The upper run of a rubber track needs rollers to hold it up: four to a vehicle, 480 a year. From the track's centre line, its windows reach 7.5 mm to each side, and two rows of guide horns, 26 mm high, begin at 15 mm. Each roller turns on two sealed 6204 bearings (20 × 47 × 14 mm), set 10 mm apart on a fixed 20 mm journal. In reverse the track pulls with 1.85 kN and bends 11° over the roller, which loads it with about 0.4 kN. Mud and water reach it.

The roller has to run between the horns and yet bear on unbroken rubber beside the windows. A rim 27 mm wide does both: it leaves 1.5 mm to each row of horns, and after its 1 mm chamfers it still bears on 5 mm of band at each side of the windows.

The diameter follows from the bearings. A 56 mm hub leaves 4.5 mm of wall round their seats; 2 mm of air and the 26 mm horns then set the rim's radius at 56 mm.

It is turned from an S355 slug, with a 46.99 mm seat in each end. A 10 mm land between the seats, bored 42 mm, sets the bearings apart.

The model, in CadQuery:

```python
"""Top roller. Runs between the horns, on the unbroken band to each side of the windows."""

import cadquery as cq

HORN_H = 26
HORN_IN = 15
WHEEL_SEAT_D = 46.99
WHEEL_BEARING = (20, 47, 14)
ROLLER_R = 56
JOURNAL_HALF = 29
ROLLER_SPACER_L = (2 * JOURNAL_HALF - 2 * WHEEL_BEARING[2]) / 3

seat, shoulder, rim, hub = WHEEL_SEAT_D / 2, ROLLER_SPACER_L / 2, HORN_IN - 1.5, ROLLER_R - HORN_H - 2
end = shoulder + WHEEL_BEARING[2]
roller = (
    cq.Workplane("XZ")
    .polyline([(seat, -end), (hub, -end), (hub, -rim), (ROLLER_R, -rim), (ROLLER_R, rim), (hub, rim), (hub, end), (seat, end),
               (seat, shoulder), (21, shoulder), (21, -shoulder), (seat, -shoulder)])
    .close()
    .revolve(360, (0, 0, 0), (0, 1, 0))
    .faces("<Z or >Z").edges().chamfer(0.5)
    .edges("%CIRCLE").edges(cq.selectors.RadiusNthSelector(-1)).chamfer(1)
)

result = roller
```
